A technician frees a server power supply by pressing this grip sideways with a thumb, with up to 20 N over about 8 mm. It goes onto a steel tang, 1.0 thick and 14 wide, that reaches 21.5 mm into it from its root; the last 2 mm are only 5.4 wide, and an eye 3.4 wide lies 6.5 to 9.6 mm from the root. On the side it moves toward, a mains plug's face stands 3.0 mm from the tang's middle plane, and now and then a thicker plug must be able to push past; on the thumb's side the case ends 6.3 mm from that plane. It is pushed on by hand, without tools, must stay on for good and be easy to spot; 50,000 a year, in air up to about 55 °C.

The thumb needs a broad, coloured face on a narrow steel tang, which suits a moulding in flame-retardant PC-ABS, 22.5 long and 20.4 high.

The plug's side is flat and 2.7 mm from the tang's middle, so an ordinary plug passes with 0.3 to spare. Its tip is cut back by 1.1 over 2.3 mm as a lead-in for thicker ones. The thumb's side flares to 5.4 mm, which gives the thumb a stop and stays within the case's width.

Inside, ribs leave 1.0 x 14.0 mm for the tang at the deep end and widen toward the mouth with the draft. A 3 mm wide barb snaps into the eye, its shoulder 9.5 mm from the root, with 0.1 mm of play.

A window in the nose takes the tang's narrow tip. It also lets a blade of the mould reach the barb's shoulder, so no side slide is needed. The mould parts where the flare is widest.

The model, in FreeCAD:

```python
"""Latch grip. About the tang's middle plane, from the root toward -y; the thumb's side flares."""

import math

import FreeCAD as App
import Part
from FreeCAD import Vector

LATCH_W = 14
LATCH_T = 1
GRIP_L = 22.5
GRIP_H = 20.4
GRIP_W = 5.4
GRIP_FLARE = 2.7
GRIP_WINDOW, GRIP_LEAD = (2.2, 6.4), (1.1, 2.3)  # a lead-in on the inner tip lets a thick plug slide past
POCKET, BARB_Y, BARB_W = (2.8, 16.4, 19.5), 9.5, 3  # inside the grip


def prism(points, direction):
    """A closed outline, extruded."""
    return Part.Face(Part.makePolygon(points + points[:1])).extrude(direction)


def flared(x, y, width, height, length, angle):
    """A rectangular passage that widens toward -y."""
    growth = 2 * length * math.tan(math.radians(angle))
    sections = []
    for py, w, h in [(y, width, height), (y - length, width + growth, height + growth)]:
        corners = [(-1, -1), (1, -1), (1, 1), (-1, 1), (-1, -1)]
        sections.append(Part.makePolygon([Vector(x + i * w / 2, py, j * h / 2) for i, j in corners]))
    return Part.makeLoft(sections, True, True)


def drafted(x, z, bottom, top):
    """A block about x and z, from its bottom size at the pocket's floor to its top size at the root."""
    return Part.makeWedge(
        x - bottom[0] / 2, -POCKET[2], z - bottom[1] / 2, z - top[1] / 2, x - top[0] / 2,
        x + bottom[0] / 2, 0, z + bottom[1] / 2, z + top[1] / 2, x + top[0] / 2,
    )


def barb_passage():
    """The way from the grip's nose to its barb's shoulder."""
    return flared(POCKET[0] / 4, -BARB_Y, POCKET[0] / 2, BARB_W, POCKET[2] - BARB_Y, 0.6)


a, z, draft = GRIP_W / 2, GRIP_H / 2, 0.3
plan = [
    (draft - a, 0),
    (-a, GRIP_LEAD[1] - GRIP_L),
    (GRIP_LEAD[0] - a, -GRIP_L),
    (a + GRIP_FLARE + 1.2, -GRIP_L),
    (a + 0.1, -GRIP_L / 2),
    (a - 0.1, 0),
]
grip = prism([Vector(px, py, -z) for px, py in plan], Vector(0, 0, 2 * z))
for (px, py), radius in zip(plan[1:-1], [3.5, 1.2, 3, 14]):
    corner = Vector(px, py, 0)
    edge = min(grip.Edges, key=lambda e: e.CenterOfMass.distanceToPoint(corner))
    grip = grip.makeFillet(radius, [edge])

sides = prism(
    [
        Vector(-GRIP_W - GRIP_FLARE, py, pz)
        for py, pz in [(0, z - draft), (-GRIP_L, z), (-GRIP_L, -z), (0, draft - z)]
    ],
    Vector(2 * (GRIP_W + GRIP_FLARE), 0, 0),
)
grip = grip.common(sides)
rims = [e for e in grip.Edges if abs(e.CenterOfMass.z) > z - 1 and e.CenterOfMass.y < -0.1]
grip = grip.makeFillet(1.1, rims)

taper = 2 * POCKET[2] * math.tan(math.radians(0.6))
grip = grip.cut(drafted(0, 0, (POCKET[0] - taper, POCKET[1] - taper), POCKET[:2]))

# ribs that guide the tang's faces and edges
face_ribs = [
    drafted(side * (LATCH_T + 1.4) / 2, pz, (1.4, 1.4), (1.4 - taper, 1.4 - taper))
    for side in (-1, 1)
    for pz in (-5, 5)
]
edge_ribs = [
    drafted(0, side * (LATCH_W + 1.4) / 2, (LATCH_T, 1.4), (LATCH_T - taper, 1.4 - taper))
    for side in (-1, 1)
]
grip = grip.fuse(face_ribs + edge_ribs)

grip = grip.cut(flared(0.45, -POCKET[2], *GRIP_WINDOW, GRIP_L - POCKET[2], 1))

barb = prism(
    [
        Vector(px, py, -BARB_W / 2)
        for px, py in [(0, -BARB_Y), (1.5, -BARB_Y), (1.5, 4 - BARB_Y), (0, 0.5 - BARB_Y)]
    ],
    Vector(0, 0, BARB_W),
)
grip = grip.fuse(barb).cut(barb_passage())

result = grip.removeSplitter()
Part.show(result)
```
